Cables for a lift climb beside a steel column post in a sheet duct, then pass into a moving energy chain. This piece holds the duct, or the chain's fixed end, off the post.

Datum: the post's inner side face and its front edge.
- The duct and the chain end are centred 67 mm out from the side face. Their rear faces lie 24 mm behind the post's front edge.
- Each is held by two M4 screws, 9 mm either side of that centre and level with each other, put in from behind.
- The chain tugs with up to 50 N in any direction as the lift moves.
- The duct must be earthed to the post through this piece.
- It joins permanently to the post. Indoor use.
- Three a station: 180 a year.

A flat tab is enough, because the duct's rear face is parallel to the tab and only needs something to lie against. I cut it by laser from 5 mm S235, 87 × 30 mm, and weld its square end to the post.

The two 4.5 mm holes sit 58 and 76 mm from the post, which leaves 11 mm beyond the outer one. The free corners are rounded to 5 mm.

The worst pull is square to the plate. 50 N × 67 mm is 3.4 N m at the weld, and a 30 × 5 mm section takes that at 27 MPa. A vertical pull acts on the 30 mm depth and gives under 5 MPa.

The faces are kept free of powder coat, so the screwed joint earths the duct without a separate wire.

CAD program (FreeCAD, mm):

```python
"""Lead lug. Welded to the right post's inner face, which lies on x = 0. The duct lies against y = 0, which is 24 behind the post's front edge."""

import FreeCAD as App
import Part
from FreeCAD import Vector

Y = Vector(0, 1, 0)
SIDES = (-1, 1)
CLEAR = {3: 3.4, 4: 4.5, 5: 5.5, 6: 6.6, 8: 9, 10: 11, 16: 18}
GAUGE = 252  # x of the post's middle, from the station's middle
COLUMN = (100, 100, 5, 10)
RISER_X = 135
LEAD_LUG = (87, 30, 5)
LUG_SCREWS = 9


def holes(shape, d, way, depth, spots):
    return shape.cut([Part.makeCylinder(d / 2, depth, p, way) for p in spots])


length, h, t = LEAD_LUG
p = Part.makeBox(length, t, h, Vector(-length, 0, -h / 2))
corners = [
    e for e in p.Edges
    if abs(e.CenterOfMass.x + length) < 1e-6 and abs(e.CenterOfMass.y - t / 2) < 1e-6
]
p = p.makeFillet(5, corners)
p = holes(p, CLEAR[4], Y, t, [Vector(RISER_X + s * LUG_SCREWS - GAUGE + COLUMN[0] / 2, 0, 0) for s in SIDES])

result = p
Part.show(result)
```
